A lift table for fruit bins has a steel guide along each side, which needs holding 400 mm ahead of and behind the table's middle. From the outer face of the table's 60 mm high rail, the guide's faces lie 40 and 50 mm out, and its lower edge is level with the rail's top; it is 50 mm high. A full bin that comes in askew can press on it sideways with 820 N, and at four a table 80 are needed each year.

The guide stands on edge just beyond the rail, so a short stub with its top level with the rail's can carry it from below.

I cut the stub from 60 x 60 x 4 mm hollow section in S355. At 60 mm it matches the rail's height, so top and bottom line up without a jig for height. If one stay takes the whole 820 N at the guide's upper edge, 80 mm above the stub's middle, the moment is 66 N m and the stress about 4 MPa. Strength doesn't decide the section; the matching height does.

It is 60 mm long. That carries it 10 mm past the guide's outer face and leaves a ledge for a fillet weld on that side. Both ends are sawn square, there are no holes, and it's painted with the table.

The model, in CadQuery:

```python
"""Guide stay. z runs outward from the rail's outer face at z = 0; y points up, and the rail's top is at y = 30."""

import cadquery as cq

SQ60 = (60, 60, 4)
CORNER = 1.5  # the section's outer corner radius, in walls

length = SQ60[0]

w, h, wall = SQ60
outer = cq.Workplane("XY").rect(w, h).extrude(length).edges("|Z").fillet(CORNER * wall)
bore = (
    cq.Workplane("XY")
    .rect(w - 2 * wall, h - 2 * wall)
    .extrude(length)
    .edges("|Z")
    .fillet((CORNER - 1) * wall)
)
tube = outer.cut(bore)

result = tube
```
